A small gear motor has to be held down on the base plate of a walking robot. Its gearbox stands on the plate, 22.5 mm high and 18.8 mm wide, with the output shaft crossing 11.25 mm above the plate. Ahead of the shaft, the gearbox has a 4 mm peg at 11 mm, 2 mm proud of its right side and level with the shaft, and a 3 mm cross hole at 20.5 mm, 20 mm above the plate.

Crank hubs turn on both shaft ends, sweeping a 6.7 mm radius from 10.5 mm outside the middle. The plate is 39 mm wide, with M3 holes 15.1 mm either side, 18 mm ahead of the shaft. A battery drawer passes 25.2 mm above the plate. Expect 33 N upward at the shaft when someone leans on the robot. Fifty a year are needed, and the motor must be replaceable.

I use a hat that slides over the gearbox from the front and holds it on the plate. It is 21 mm long and 24.8 mm high, just under the drawer, with 2.5 mm walls and 0.2 mm of play a side. A notch in each wall, open to the rear, clears the turning hubs, and the right one's front end stops against the peg, which sets the position. One M3 screw passes through both walls and the gearbox's hole.

The flanges are 2.2 mm thick. If the hat tips about its front end, 6 mm ahead of the screws, these hold 33 × 24 / 6 = 132 N, about 12 MPa in the flanges. Hexagonal traps, 5.6 mm across flats, stop the nuts from turning, so the screws can be driven from below.

It is PETG, printed standing on its front profile with the notches up. The layers then follow the hat's section, and the upward pull does not part them.

CAD program (build123d, mm):

```python
"""Motor support. A hat over the gearbox, notched round the crank hubs."""

from build123d import *

M3_CLEAR = 3.4
NUT_FLATS = 5.5
NUT_HEX_H = 2.4
LEAD_IN = 0.4
GEARBOX_W = 22.5
GEARBOX_T = 18.8
MOUNT_X = -20.5
MOUNT_PITCH = 17.5
PEG_D = 4
GEAR_CENTRES = 11
BODY_W = 39
SUPPORT_L, SUPPORT_REAR = 21, -3
SUPPORT_WALL, SUPPORT_ROOF, FLANGE_T = 2.5, 2.1, 2.2
SUPPORT_PLAY = 0.2
SUPPORT_HALF = GEARBOX_T / 2 + SUPPORT_PLAY + SUPPORT_WALL
NOTCH_H = 13.4
NOTCH_END = -(GEAR_CENTRES + PEG_D / 2 + SUPPORT_PLAY)  # the gearbox's peg stops here
FLANGE_SCREW_X, FLANGE_SCREW_Y = 15.1, -18
TRAP_L, TRAP_FLATS = 9.4, NUT_FLATS + 0.1  # a hexagonal pocket keeps each nut from turning

inner_w, inner_h = GEARBOX_T + 2 * SUPPORT_PLAY, GEARBOX_W + SUPPORT_PLAY
flange_screws = [(side * FLANGE_SCREW_X, FLANGE_SCREW_Y) for side in (1, -1)]
with BuildPart() as support:
    with BuildSketch(Plane.XZ.offset(-SUPPORT_REAR)):
        Rectangle(2 * SUPPORT_HALF, inner_h + SUPPORT_ROOF, align=(Align.CENTER, Align.MIN))
        Rectangle(BODY_W, FLANGE_T, align=(Align.CENTER, Align.MIN))
        Rectangle(inner_w, inner_h, align=(Align.CENTER, Align.MIN), mode=Mode.SUBTRACT)
    extrude(amount=SUPPORT_L)
    mouth = support.faces().sort_by(Axis.Y)[-1].edges()
    chamfer([e for e in mouth if abs(e.center().X) <= inner_w / 2 + 1e-6 and e.center().Z <= inner_h + 1e-6], LEAD_IN)
    with BuildSketch(Plane.YZ):
        with Locations((NOTCH_END, GEARBOX_W / 2)):
            Rectangle(-NOTCH_END, NOTCH_H, align=(Align.MIN, Align.CENTER))
        # screw through the gearbox's upper mounting hole
        with Locations((MOUNT_X, (GEARBOX_W + MOUNT_PITCH) / 2)):
            Circle(M3_CLEAR / 2)
    extrude(amount=BODY_W / 2, both=True, mode=Mode.SUBTRACT)
    # traps for the nuts of the screws through the base plate, ramped at the front
    with BuildSketch(Plane.YZ.offset(SUPPORT_HALF)):
        with Locations((FLANGE_SCREW_Y, FLANGE_T)):
            Polygon((-TRAP_L / 2 - 1, 0), (TRAP_L / 2, 0), (TRAP_L / 2, NUT_HEX_H), (1 - TRAP_L / 2, NUT_HEX_H), align=None)
    mirror(extrude(amount=BODY_W / 2 - SUPPORT_HALF), about=Plane.YZ)
    with BuildSketch(Plane.XY.offset(FLANGE_T)):
        with Locations(*flange_screws):
            RegularPolygon(TRAP_FLATS / 2, 6, major_radius=False, rotation=30)
    extrude(amount=NUT_HEX_H, mode=Mode.SUBTRACT)
    with Locations(*[(x, y, FLANGE_T) for x, y in flange_screws]):
        Hole(M3_CLEAR / 2, FLANGE_T)

result = support.part
```
